Each front castor of a greenhouse rover needs a mounting between its own bolt pattern and the frame. Measured forward from the drive axle and sideways from the centre plane, the frame has a rail 30 mm wide centred at 168 mm and ending 536 mm forward, and a cross member centred 440 mm forward. Their slots take M6 nuts, and a 2 mm floor sheet below them has holes at 168/501, 168/440 and 115/440 mm. The castor swivels at 157/501 mm with 32 mm of trail. Its 66 mm square plate has 6.6 mm holes on a 50 mm square, lies 18 mm below the floor sheet, and must come off from below. A bump gives 520 N at the wheel in any swivel position. Left and right together, 60 are needed a year.

The castor's four holes do not line up with one rail slot, so a flat plate joins the two patterns. It is 8 mm 6061, 90 × 110 mm, cut by laser with its holes drilled in a jig.

Three 6.6 mm holes bolt it to rail and cross member. Four 6 mm holes on the castor's square take pressed studs. The outer two lie under the rail, where no spanner reaches a screw head, and studs let the castor come off from below. The 10 mm left under the plate is for spacers.

The worst case is the wheel swung inward, 28 mm inside the rail's edge: 520 × 28 = 14.6 N m over 110 × 8 mm, or 12 MPa. All holes go straight through, so the same piece turned over serves the other side. One inner corner is cut off at a slant.

The part in CadQuery (millimetres):

```python
"""Castor pad. The left pad; turned over, it is the right one.

x runs to the rover's left from its centre plane, y rearward from the drive axle (so forward is -y), and z up from the pad's underside.
"""

import cadquery as cq

SIDES = (-1, 1)  # right, left
CLEAR = {3: 3.4, 4: 4.5, 5: 5.5, 6: 6.6, 8: 9}  # clearance holes
RAIL_X = 168
CROSS_Y = -440
CASTOR_X = 157
CASTOR_Y = -501
CASTOR_PITCH = 50
PAD_T, PAD_X, PAD_Y = 8, (102, 192), (-536, -426)


def grid(dx, dy, x=0, y=0):
    """The four corners of a hole pattern."""
    return [(x + i * dx / 2, y + j * dy / 2) for i in SIDES for j in SIDES]


PAD_HOLES = [(RAIL_X, CASTOR_Y), (RAIL_X, CROSS_Y), (PAD_X[0] + 13, CROSS_Y)]
PAD_STUDS = grid(CASTOR_PITCH, CASTOR_PITCH, CASTOR_X, CASTOR_Y)

(x0, x1), (y0, y1) = PAD_X, PAD_Y
pad = (
    cq.Workplane("XY")
    .polyline([(x0 + 18, y0), (x1, y0), (x1, y1), (x0, y1), (x0, y1 - 30)])
    .close()
    .extrude(PAD_T)
    .edges("|Z")
    .fillet(6)
)
for places, d in ((PAD_HOLES, CLEAR[6]), (PAD_STUDS, 6)):
    pad = pad.faces(">Z").workplane(origin=(0, 0, 0)).pushPoints(places).hole(d)

result = pad
```
